We need the rotating top of a drone's outrunner motor. It joins the magnet ring to the propeller and the shaft.

Heights are from the upper bearing's inner ring, 22.8 mm across, which carries the part at z = 0. The shaft is 16.99 mm thick; its 24 mm head bears down at z = 32. The propeller's hub plate sits at that same height, held by four M6 screws at (±12, ±20) that reach 10 mm down. Below the plate, at (±48, 0), the blades' M8 bolts and their nuts hang down to z = 22 and turn with the part. The magnet ring, 141 mm bore and 146 mm outside, is glued on with its top face at z = 8 and must run true to the shaft.

Standing still inside are the windings, up to z = 5.5 between radii 50 and 65, and a spigot of 31 mm bore up to z = 4. Torque peaks at 26 N·m, lift at 441 N, speed at 2,900 rpm. The windings need air, and rain must get out. Yearly number: 12,000.

At 12,000 a year a die-casting in A380 gives the spoked, thin-walled shape almost free, and only the faces that matter are machined. The 17.02 mm bore and the 140.96 mm register for the magnet ring are turned in one chucking, so the ring runs true to the shaft.

The roof is 3 mm thick, with twelve vents of 19 x 17 mm. The spokes between them are about 9.5 mm wide at their inner end, where 26 N·m puts only 47 N on each. A 60 mm pad stands 11 mm above the roof, which keeps the roof 1 mm clear of the blades' bolts, with bosses below it for the M6 threads. A central boss carries the bore over 32 mm and ends 22.4 mm wide, so it touches the bearing's inner ring only. Paint keeps the weather off.

The model, in build123d:

```python
"""Motor bell. Balanced with its magnet ring to G6.3, by putty inside the rim.

The brief's z = 0, where the bearing's inner ring carries the part, is z = 46 here.
"""

from build123d import *

CUT = Mode.SUBTRACT
SIDES = (1, -1)
STOCK = 0.5  # on the machined faces of castings
MOTOR_D = 146
YOKE_BORE = 141
BEARING_BORE = 17
BEARING_WIDTH = 10
BEARING_Z = (-2, 36)
BEARING_TOP = BEARING_Z[1] + BEARING_WIDTH
RING_Z = (16, 54)
BELL_SPIGOT = 3
BELL_RIM, BELL_TOP, BELL_PAD, BELL_PAD_D = 60, 67, 78, 60
BELL_VENTS = 12
HUB_SCREWS = [(12 * i, 20 * j) for i in SIDES for j in SIDES]


def level(z):
    return Plane.XY.offset(z)


def discs(plane, d, points=((0, 0),)):
    with BuildSketch(plane) as sketch:
        with Locations(*points):
            Circle(d / 2)
    return sketch.sketch


def pads(plane, width, height, r, points=((0, 0),)):
    with BuildSketch(plane) as sketch:
        with Locations(*points):
            RectangleRounded(width, height, r) if r else Rectangle(width, height)
    return sketch.sketch


def outline(plane, points, r=0, inset=0):
    """A polygon, with its corners rounded to r, then drawn in by inset."""
    turn = sum(a[0] * b[1] - a[1] * b[0] for a, b in zip(points, [*points[1:], points[0]]))
    with BuildSketch(plane) as sketch:
        Polygon(*(points if turn > 0 else points[::-1]), align=None)
        if r:
            fillet(sketch.vertices(), r)
        if inset:
            offset(amount=-inset)
    return sketch.sketch


def section(points):
    """Half a section, as (radius, z), to revolve about Z."""
    return outline(Plane.XZ, points)


BELL_ROOM = [(67.5, RING_Z[1] - BELL_SPIGOT), (67.1, BELL_RIM - 0.5), (60.5, BELL_TOP - 3)]


def motor_bell_casting():
    r, pad, under = MOTOR_D / 2, BELL_PAD_D / 2, BELL_TOP - 3
    with BuildPart() as bell:
        revolve(section([(8.1, BEARING_TOP - STOCK), (11.2, BEARING_TOP - STOCK), (12.7, BELL_PAD - 4), (pad - 3.4, BELL_PAD - 4), (pad - 2.8, under), *BELL_ROOM[::-1],
                         (YOKE_BORE / 2 + 0.3, RING_Z[1] - BELL_SPIGOT), (YOKE_BORE / 2 + 0.5, RING_Z[1] - STOCK), (r + STOCK, RING_Z[1] - STOCK), (r + 0.3, BELL_RIM), (62, BELL_TOP),
                         (pad + 0.4, BELL_TOP), (pad, BELL_PAD + STOCK), (7.4, BELL_PAD + STOCK)]))
        extrude(discs(level(BELL_PAD - 3), 12, HUB_SCREWS), under + 1 - BELL_PAD + 3, taper=3)
        extrude(discs(level(BELL_PAD + STOCK), 4.6, HUB_SCREWS), -11, taper=2, mode=CUT)
        vents = [Rot(0, 0, 360 * k / BELL_VENTS) * Pos(56, 0) for k in range(BELL_VENTS)]
        extrude(pads(level(BELL_TOP + 1), 19, 17, 4, vents), -10, taper=3, mode=CUT)
    return bell.part


BELL_SEAT = [(YOKE_BORE / 2 - 0.52, RING_Z[1] - BELL_SPIGOT), (YOKE_BORE / 2 - 0.02, RING_Z[1] - BELL_SPIGOT + 0.5), (YOKE_BORE / 2 - 0.02, RING_Z[1]),
             (MOTOR_D / 2, RING_Z[1]), (MOTOR_D / 2, BELL_RIM + 1), (MOTOR_D / 2 + 1, BELL_RIM + 1)]
BELL_BORE = [(BEARING_BORE / 2 + 0.4, BEARING_TOP), (BEARING_BORE / 2 + 0.01, BEARING_TOP + 0.4), (BEARING_BORE / 2 + 0.01, BELL_PAD + 1)]

casting = motor_bell_casting()
with BuildPart() as bell:
    add(casting)
    split(bisect_by=level(BELL_PAD), keep=Keep.BOTTOM)
    split(bisect_by=level(BEARING_TOP), keep=Keep.TOP)
    revolve(section([*BELL_SEAT, (BELL_SEAT[-1][0], BELL_SEAT[0][1])]), mode=CUT)
    revolve(section([(0, BEARING_TOP), *BELL_BORE, (0, BELL_PAD + 1)]), mode=CUT)
    extrude(discs(level(BELL_PAD), 6, HUB_SCREWS), -14, mode=CUT)

result = bell.part
```
